This cover closes a hobby servo's gear train, fixes the servo in a model and stops its output 90° each way. From the centre of the servo's base (x toward the output, z up), it meets a 20.98 x 11.38 mm case at z = 14.4, with a rebate 0.5 deep behind a 0.48 mm rim. The model's plate lies at the same height, with 2.0 mm holes 26.4 apart. Four 1.2 mm screws rise at (±8.9, ±4.1) to z = 17.2. A 0.8 mm pin at x = -0.6 ends at 21.25, and a bush 4.8 mm across occupies 20.8 to 22.0 at x = 4.5. Wheels up to 8.7 mm across turn on both axes, below 20.15; the pin's last pinion ends at 20.3. The output's 41.5° lug, radius 4.3, points along +x at neutral and reaches 20.75. It strikes with 0.070 N m; the bush carries up to 29 N. The horn turns above 22.5. A label 3.0 x 10.0 mm and 0.1 thick is glued on top at x = -6.7, its long side across the servo. Yearly need: 100,000.

The cover is both gearbox lid and mounting bracket, so I make it as one ABS injection moulding, parted at the underside of the tabs. The tabs are 1.0 mm thick and 30.2 mm over both ends.

The upper gear axles depend on where the cover sits. Its lip therefore has six small ribs, each biting 0.02 mm into the case's rim, which centre it without play. The pin enters a 0.81 mm blind seat, and the bush presses into a 4.76 mm bore.

Two ribs under the roof form the stops. They overlap the lug by 0.45 mm in height and 1.75 mm in radius. At stall the force is 0.070 / 0.0034 = 21 N, or about 26 MPa on that area.

Walls round the gears are 1.05 mm. The 1.0 mm pilot holes let the screws form their own thread. A shallow recess on the shoulder takes a label.

The part in CadQuery (millimetres):

```python
"""Top cover."""

import math
import cadquery as cq

LENGTH, WIDTH, CORNER_R, EDGE_R = 21.2, 11.6, 0.7, 0.3
LOW_SEAM, HIGH_SEAM, SHOULDER, TOWER_TOP = 3.7, 14.4, 19.5, 21.9
NOSE_SLOPE = 1.8  # the 45 degree face above the motor
TOWER_ARCS, TOWER_CHAMFER = ((1.3, 5.7), (4.3, 6.2)), 0.4  # centre and radius of the tower's two ends
COLLAR_D, COLLAR_TOP = 5.6, 22.3
TAB_SPAN, TAB_WIDTH, TAB_THICK, TAB_R, TAB_EDGE_R, TAB_PITCH, TAB_HOLE = 30.2, 9.8, 1.0, 1.0, 0.2, 26.4, 2.0
DIMPLE_X, DIMPLE_D, DIMPLE_PIP, DIMPLE_DEPTH = -1.6, 1.5, 0.6, 0.15
PIT_PITCH, PIT_D = 4.8, 0.7
LABEL_X, LABEL_LENGTH, LABEL_WIDTH, LABEL_THICK, LABEL_R, LABEL_GAP = -6.7, 10.0, 3.0, 0.1, 0.5, 0.1
WALL = 1.0
DRAFT = 0.6
LEAD_IN = 0.3
GEAR_WALL = 1.05
SHOULDER_WALL = 1.2
RIM, LIP, LIP_PLAY = 0.48, 0.5, 0.05  # each cover's lip stands inside a rim of the middle case
LIP_RIB_R, LIP_RIB_BITE, LIP_RIB_PITCH = 0.25, 0.02, 11.0  # six ribs centre the top cover in its rim without play
WELL_DEPTH = 0.5
DECK_TOP = HIGH_SEAM - LIP
WELL_FLOOR = DECK_TOP - WELL_DEPTH
ROOF, TOWER_FOOT = TOWER_TOP - WALL, SHOULDER - 2 * WALL
SCREW_PITCH = (17.8, 8.2)
HEAD_POST_R = 1.45
SCREW_PILOT = 1.0
SCREW_PILOT_DEPTHS = (3.8, 4.5)
PRESS = 0.04
SEAT_PLAY = 0.01
END_PLAY, AXIAL_GAP = 0.05, 0.15  # at each of a gear stack's three thrust faces, and between the output gear and the cover
WHEEL_GAP = 0.3  # between wheels that overlap: their end play takes 0.2 of it at most, and their tilt 0.09
OUTPUT_X = 4.5
CENTRES = 5.1  # held to 0.02 by pins in one half of each mould
PIN_X = OUTPUT_X - CENTRES
SWING = 90  # each way from neutral
STAGES = ((0.2, 8, 41, 0.8), (0.2, 9, 42, 0.9), (0.25, 11, 29, 1.5), (0.3, 8, 26, 2.4))
PAD_HEIGHT = 0.2
FIRST_Z = WELL_FLOOR + PAD_HEIGHT + END_PLAY
WHEEL_Z = [FIRST_Z + sum(s[3] + WHEEL_GAP for s in STAGES[:k]) for k in range(4)]  # underside of each wheel
WHEELS_TOP = WHEEL_Z[3] + STAGES[3][3]
PIN_D = 0.8
PIN_TOP = 21.25
PIN_BOSS_D = 2.6
PIN_BOSS_Z = WHEELS_TOP + END_PLAY + AXIAL_GAP
BUSH_D = 4.8
BUSH_SEAT = 1.1
COLLAR_HOLE = 4.4
LUG_ANGLE = 3 * 360 / STAGES[3][2]
STOP_INNER_R = 2.55
LEAN = math.tan(math.radians(DRAFT))
SCREWS = [(i * SCREW_PITCH[0] / 2, j * SCREW_PITCH[1] / 2) for i in (-1, 1) for j in (-1, 1)]


def level(z, x=0.0):
    return cq.Workplane("XY", origin=(x, 0, z))


def lean(z):
    """How far the case's walls stand in at height z."""
    return abs(z - LOW_SEAM) * LEAN


def rounded(length, width, radius):
    """A rectangle with round corners."""
    return cq.Sketch().rect(length, width).vertices().fillet(radius)


def plan(z, inset=0.0):
    """The case's outline at height z, or a line that far inside it."""
    back = inset + lean(z)
    return rounded(LENGTH - 2 * back, WIDTH - 2 * back, max(CORNER_R - back, EDGE_R))


def posts(radius):
    """The four corners that the screws pass through."""
    return (
        cq.Sketch()
        .rarray(SCREW_PITCH[0] + 2 * radius, SCREW_PITCH[1] + 2 * radius, 2, 2)
        .rect(4 * radius, 4 * radius)
        .reset()
        .vertices()
        .fillet(radius)
    )


def profile(inset=0.0):
    """The case seen from the side, with its upper slope; it reaches past the end walls."""
    slide, run = inset * math.tan(math.radians(45 / 2)), 4
    nose = -LENGTH / 2 + lean(SHOULDER) + NOSE_SLOPE + slide
    top = SHOULDER - inset
    return (
        cq.Workplane("XZ")
        .polyline([(nose - run, LOW_SEAM), (LENGTH, LOW_SEAM), (LENGTH, top), (nose, top), (nose - run, top - run)])
        .close()
        .extrude(WIDTH, both=True)
    )


def tower(inset=0.0):
    """The gear tower's two round ends, which the case's sides cut to width; with an inset, the room in them."""
    top = ROOF if inset else TOWER_TOP
    oval = cq.Workplane("XY")
    for x, r in TOWER_ARCS:
        if inset:
            rim = [(r - inset, top)]
        else:
            rim = [(r + TOWER_CHAMFER * LEAN, top - TOWER_CHAMFER), (r - TOWER_CHAMFER, top)]
        half = [(0, TOWER_FOOT), (r - inset + (top - TOWER_FOOT) * LEAN, TOWER_FOOT), *rim, (0, top)]
        end = cq.Workplane("XZ", origin=(x, 0, 0)).polyline(half).close().revolve(360, (0, 0, 0), (0, 1, 0))
        oval = oval.add(end) if not oval.solids().vals() else oval.union(end)
    return oval


def bore(d, depth, lead_in):
    """A cutter for a hole from z = 0 upward, with a lead-in at its mouth."""
    return (
        cq.Workplane("XZ")
        .polyline([(0, 0), (d / 2 + lead_in / 2, 0), (d / 2, lead_in), (d / 2, depth), (0, depth)])
        .close()
        .revolve(360, (0, 0, 0), (0, 1, 0))
    )


def crush_rib(radius, length):
    """A round rib from z = 0 downward, with a lead-in at its lower end."""
    lead_in = min(2 * LEAD_IN, length / 2)
    return (
        cq.Workplane("XZ")
        .polyline([(0, 0), (0, -length), (radius / 3, -length), (radius, lead_in - length), (radius, 0)])
        .close()
        .revolve(360, (0, 0, 0), (0, 1, 0))
    )


# the outside of the case above the seam
crown = (
    level(TOWER_FOOT)
    .placeSketch(plan(TOWER_FOOT))
    .extrude(TOWER_TOP - TOWER_FOOT, taper=DRAFT)
    .faces(">Z")
    .edges()
    .chamfer(TOWER_CHAMFER)
    .intersect(tower())
)
case = (
    level(HIGH_SEAM)
    .placeSketch(plan(HIGH_SEAM))
    .extrude(SHOULDER - HIGH_SEAM, taper=DRAFT)
    .intersect(profile())
    .faces()
    .filter(lambda f: f.normalAt().z > 0.5)
    .edges()
    .fillet(EDGE_R)
    .union(crown)
)

# the drafted room inside the walls, less the screw posts
room = (
    level(DECK_TOP)
    .placeSketch(plan(DECK_TOP, GEAR_WALL))
    .extrude(TOWER_TOP - DECK_TOP, taper=DRAFT)
    .cut(level(DECK_TOP).placeSketch(posts(HEAD_POST_R)).extrude(TOWER_TOP - DECK_TOP, taper=-DRAFT))
    .intersect(profile(SHOULDER_WALL).union(tower(GEAR_WALL)))
)

# mounting tabs
cover = (
    level(HIGH_SEAM)
    .placeSketch(rounded(TAB_SPAN, TAB_WIDTH, TAB_R))
    .extrude(TAB_THICK)
    .faces(">Z")
    .edges()
    .fillet(TAB_EDGE_R)
    .cut(level(HIGH_SEAM).rarray(TAB_PITCH, 1, 2, 1).circle(TAB_HOLE / 2).extrude(TAB_THICK))
    .union(case)
)
cover = cover.union(level(TOWER_TOP, OUTPUT_X).circle(COLLAR_D / 2).extrude(COLLAR_TOP - TOWER_TOP))

# ringed dimple and two pits
cover = cover.cut(level(TOWER_TOP, DIMPLE_X).circle(DIMPLE_D / 2).circle(DIMPLE_PIP / 2).extrude(-DIMPLE_DEPTH))
cover = cover.cut(level(TOWER_TOP).rarray(1, PIT_PITCH, 1, 2).circle(PIT_D / 2).extrude(-DIMPLE_DEPTH))

# the label's recess
cover = cover.cut(
    level(SHOULDER, LABEL_X)
    .placeSketch(rounded(LABEL_WIDTH + 2 * LABEL_GAP, LABEL_LENGTH + 2 * LABEL_GAP, LABEL_R + LABEL_GAP))
    .extrude(-LABEL_THICK)
)

cover = cover.union(level(DECK_TOP).placeSketch(plan(HIGH_SEAM, RIM + LIP_PLAY)).extrude(LIP))

# centring ribs on the lip's sides and ends
inset = lean(HIGH_SEAM) + RIM + LIP_RIB_R - LIP_RIB_BITE
rib_places = [(i * LIP_RIB_PITCH / 2, j * (WIDTH / 2 - inset)) for i in (-1, 1) for j in (-1, 1)]
rib_places += [(i * (LENGTH / 2 - inset), 0) for i in (-1, 1)]
for x, y in rib_places:
    cover = cover.union(crush_rib(LIP_RIB_R, LIP).translate((x, y, HIGH_SEAM)))

cover = cover.cut(room)

# pilot holes, cored up to the wall
for x, y in SCREWS:
    cover = cover.cut(bore(SCREW_PILOT, SCREW_PILOT_DEPTHS[x > 0], LEAD_IN).translate((x, y, DECK_TOP)))

# upper seat of the gear pin
cover = cover.union(level(PIN_BOSS_Z, PIN_X).circle(PIN_BOSS_D / 2).extrude(ROOF - PIN_BOSS_Z))
cover = cover.cut(
    bore(PIN_D + SEAT_PLAY, PIN_TOP + 2 * END_PLAY - PIN_BOSS_Z, LEAD_IN).translate((PIN_X, 0, PIN_BOSS_Z))
)

# seat of the bush
cover = cover.cut(bore(BUSH_D - PRESS, BUSH_SEAT, LEAD_IN / 2).translate((OUTPUT_X, 0, ROOF)))
cover = cover.cut(level(ROOF, OUTPUT_X).circle(COLLAR_HOLE / 2).extrude(COLLAR_TOP - ROOF))

# stop ribs
stop = (
    cq.Workplane("XY")
    .box(WIDTH / 2 - WALL / 3 - STOP_INNER_R, WALL, ROOF - WHEELS_TOP - AXIAL_GAP, centered=False)
    .translate((STOP_INNER_R, 0, 0))
    .rotate((0, 0, 0), (0, 0, 1), SWING + LUG_ANGLE / 2)
    .translate((OUTPUT_X, 0, WHEELS_TOP + AXIAL_GAP))
)
cover = cover.union(stop).union(stop.mirror("XZ"))

result = cover
```
